Design the front of a robot's head: cheeks, mouth and chin, and the mounts for what is inside. Datum: the neck axis, and the top of the neck hub as height 0.

- Hub: flange 56 mm across and 6 mm thick, to be hidden; four M4 threads on a 44 mm circle at 45°; cables come up the middle. The collar's floor is 11 mm below 0.
- Microphone board: 68 mm ahead, screws on the centre line at 32 and 74 mm.
- Camera: 70 mm ahead, centred at 143 mm, 16 mm lens, screws 15 mm to each side.
- Helmet: starts at 113 mm, screwed at both ears, 80 mm out, 25 mm ahead, 143 mm up.
- Back panel: screwed on from behind, on the centre line, 56 mm back at 16 mm and 24 mm back at 102 mm.

A 200 N push may act 110 mm up. Indoors, 50 a year.

One piece that holds camera, microphones, helmet and back panel keeps them in line, and its shape rules out simple tooling at 50 a year. It is printed in PA12 with 2 mm walls.

The floor is 5 mm thick, because the whole head hangs on it. A 200 N push at 110 mm makes 22 N m, which pulls about 350 N on each of two screws. Under a 9 mm washer the floor shears at 2.5 MPa. A band reaches 9 mm below the chin, covers the flange and clears the collar by 2 mm.

Six slots, 21 × 2.6 mm, open the mouth to the microphones. Above the rim stand a plate with a 17 mm hole for the lens and two lugs at the ears for the helmet's screws. A 56 × 68 mm opening in the rear wall, later hidden by the back panel, lets a screwdriver reach the microphone board and loose powder out.

The part in FreeCAD (millimetres):

```python
"""Face mask. Cheeks and mouth, on a floor that is screwed to the neck, with a band under the chin that hides this; it carries camera, microphones, nape and helmet.

The face looks toward -y. The origin is level with the top of the neck hub and 10 mm behind the neck axis, which stands at y = -10.
"""

import math
import FreeCAD as App
import Part
from FreeCAD import Vector

X, Y, Z = Vector(1, 0, 0), Vector(0, 1, 0), Vector(0, 0, 1)
SIDES = (1, -1)  # left, right
WALL = 2  # of the sintered shells
CLEAR = {3: 3.4, 4: 4.5, 5: 5.5, 6: 6.6, 8: 9, 10: 11}  # ISO 273 medium holes
SMALL_PILOT = 2.3
SEAM_DEPTH = 0.6
NECK_Y = -10
NECK_BORE = 12
HEAD_PCD = 44
HEAD_FLOOR = 5
BROW = 113  # heights from the chin
FACE = [(0, -43, 43, -88, 90, (14, 34), (8, 8)), (62, -59, 59, -93, 90, (20, 42), (8, 8)), (BROW, -78, 78, -103, 90, (28, 50), (8, 8))]
CHEEK = [(46, -5), (46, 34), (14, 92), (14, BROW + 5)]
NAPE_SCREWS, CHIN_SEAM, CHIN_BAND = (16, 102), (4, 1.5), 9
MOUTH, MOUTH_X, MOUTH_ZS = (21, 2.6), 16, (44, 53, 62)
VISOR_X = 84
EAR_Y = -35
EAR_Z = 143


def on_circle(diameter, angles):
    return [(diameter / 2 * math.cos(math.radians(a)), diameter / 2 * math.sin(math.radians(a))) for a in angles]


def rod(d, at, along, length):
    return Part.makeCylinder(d / 2, length, at, along)


def block(x0, x1, y0, y1, z0, z1):
    return Part.makeBox(x1 - x0, y1 - y0, z1 - z0, Vector(x0, y0, z0))


def inset(points, by):
    """An open line moved to its left."""
    points = [Vector(u, v, 0) for u, v in points]
    ways = [(q - p).normalize() for p, q in zip(points, points[1:])]
    moved = []
    for point, a, b in zip(points, [ways[0], *ways], [*ways, ways[-1]]):
        shift = Z.cross(a + b) * (by / (1 + a.dot(b)))
        moved.append((point.x + shift.x, point.y + shift.y))
    return moved


def rounded(points, radius):
    """A closed outline with an arc at each corner."""
    arcs = []
    for before, point, after in zip([points[-1], *points], points, [*points[1:], points[0]]):
        u, v = (before - point).normalize(), (after - point).normalize()
        half = u.getAngle(v) / 2
        reach = radius / math.tan(half)
        middle = point + (u + v).normalize() * (radius / math.sin(half) - radius)
        arcs.append((point + u * reach, middle, point + v * reach))
    edges = []
    for arc, following in zip(arcs, [*arcs[1:], arcs[0]]):
        edges.append(Part.Arc(*arc).toShape())
        edges.append(Part.LineSegment(arc[2], following[0]).toShape())
    return Part.Wire(edges)


def octagon(z, x0, x1, y0, y1, front, rear, corner=0):
    (a, b), (c, d) = front, rear
    points = [(x0 + a, y0), (x1 - a, y0), (x1, y0 + b), (x1, y1 - d), (x1 - c, y1), (x0 + c, y1), (x0, y1 - d), (x0, y0 + b)]
    points = [Vector(x, y, z) for x, y in points]
    return rounded(points, corner) if corner else Part.makePolygon([*points, points[0]])


def ring(outer, inner, way):
    return Part.Face(outer).extrude(way).cut(Part.Face(inner).extrude(way))


def faceted(rows, corner=5):
    """An armour body: flat facets between its rows, with soft upright edges."""
    return Part.makeLoft([octagon(*row, corner) for row in rows], True, True)


def row_at(rows, z):
    a, b = next(((a, b) for a, b in zip(rows, rows[1:]) if z <= b[0]), rows[-2:])
    mix = lambda p, q: tuple(map(mix, p, q)) if isinstance(p, tuple) else p + (q - p) * (z - a[0]) / (b[0] - a[0])
    return mix(a, b)


def faceted_room(rows, low=WALL, high=WALL, corner=0):
    """The room in such a body, between a floor and a roof of these thicknesses; a negative one leaves the end open."""
    first, last = rows[0][0] + low, rows[-1][0] - high
    slope = lambda a, b, i: abs(b[i] - a[i]) / (b[0] - a[0])
    inner = []
    for z in sorted({first, last, *(r[0] for r in rows if first < r[0] < last)}):
        row, near = row_at(rows, z), [(a, b) for a, b in zip(rows, rows[1:]) if a[0] - 2 <= z <= b[0] + 2]
        sides = [row[i] + (1 if i % 2 else -1) * WALL * math.hypot(1, max(slope(a, b, i) for a, b in near)) for i in range(1, 5)]
        inner.append((z, *sides, *(tuple(v - WALL / 2 for v in pair) for pair in row[5:])))
    return faceted(inner, corner)


def shrunk(row, by):
    return (row[0] + by[0], row[1] - by[0], row[2] + by[1], row[3] - by[1], *row[4:])


HEAD_SCREWS = on_circle(HEAD_PCD, (45, 135, 225, 315))
EAR_LUG = VISOR_X - 4
CAMERA_Y, MIC_Y = -80, -78
NAPE_SEATS = [(CHEEK[0][0], NAPE_SCREWS[0]), (CHEEK[-1][0], NAPE_SCREWS[1])]


def cheek_side(back=0):
    line = inset(CHEEK, back)
    points = [Vector(-200, y, z) for y, z in [(-150, CHEEK[0][1]), *line, (-150, CHEEK[-1][1])]]
    return Part.Face(Part.makePolygon([*points, points[0]])).extrude(X * 400)


def slot(width, height, x, y, z, depth):
    """A slot with round ends, cut toward -y."""
    r = height / 2
    h = width / 2 - r
    a, b = Vector(x - h, y, z - r), Vector(x + h, y, z - r)
    c, d = Vector(x + h, y, z + r), Vector(x - h, y, z + r)
    wire = Part.Wire([
        Part.LineSegment(a, b).toShape(),
        Part.Arc(b, Vector(x + h + r, y, z), c).toShape(),
        Part.LineSegment(c, d).toShape(),
        Part.Arc(d, Vector(x - h - r, y, z), a).toShape(),
    ])
    return Part.Face(wire).extrude(Y * -depth)


mics = [Vector(0, MIC_Y, MOUTH_ZS[1] + v) for v in (-21, 21)]
camera = [Vector(s * 15, CAMERA_Y, EAR_Z) for s in SIDES]

room = faceted_room(FACE, HEAD_FLOOR, -1, 8).removeSplitter()
room = room.common(cheek_side(WALL))
room = room.cut([rod(9, Vector(0, y, z), -Y, 14) for y, z in NAPE_SEATS] + [rod(8, p, -Y, 30) for p in mics])
room = room.cut([block(-20, 20, -120, CAMERA_Y, BROW - 3, BROW + 2),
                 *(block(s * 73 - 5, s * 73 + 5, EAR_Y - 9, EAR_Y + 9, BROW - 12, BROW + 2) for s in SIDES)])
room = room.removeSplitter()

face = faceted(FACE, 10)
z, *chin = row_at(FACE, CHIN_SEAM[0])
face = face.cut(ring(octagon(z, *shrunk(chin, (-5, -5))), octagon(z, *shrunk(chin, (SEAM_DEPTH, SEAM_DEPTH)), 10), Z * CHIN_SEAM[1]))
face = face.common(cheek_side())
band = (*FACE[0][1:4], CHEEK[0][0], *FACE[0][5:])
face = face.fuse(ring(octagon(0, *shrunk(band, (1, 1)), 8), octagon(0, *shrunk(band, (1 + WALL, 1 + WALL)), 8), Z * -CHIN_BAND)).removeSplitter()
face = face.cut(room)
face = face.fuse([block(-20, 20, CAMERA_Y - 8, CAMERA_Y, BROW - 3, EAR_Z + 20),
                  *(block(s * 72 - 4, s * 72 + 4, EAR_Y - 8, EAR_Y + 8, BROW - 5, EAR_Z + 8) for s in SIDES)]).removeSplitter()
face = face.fuse([rod(12, Vector(s * EAR_LUG, EAR_Y, EAR_Z), X * -s, 14) for s in SIDES]).removeSplitter()
face = face.cut(block(-28, 28, 5, 60, NAPE_SCREWS[0] + 9, NAPE_SCREWS[1] - 9))
face = face.cut([slot(*MOUTH, s * MOUTH_X, -80, z, 30) for s in SIDES for z in MOUTH_ZS])
face = face.cut([rod(NECK_BORE + 4, Vector(0, NECK_Y, 0), Z, HEAD_FLOOR),
                 *(rod(CLEAR[4], Vector(x, NECK_Y + y, 0), Z, HEAD_FLOOR) for x, y in HEAD_SCREWS)])
face = face.cut([rod(17, Vector(0, CAMERA_Y, EAR_Z), -Y, 8), *(rod(SMALL_PILOT, p, -Y, 9) for p in mics + camera)])
face = face.cut([*(rod(SMALL_PILOT, Vector(0, y, z), -Y, 14) for y, z in NAPE_SEATS),
                 *(rod(SMALL_PILOT, Vector(s * EAR_LUG, EAR_Y, EAR_Z), X * -s, 14) for s in SIDES)])

result = face.removeSplitter()
Part.show(result)
```
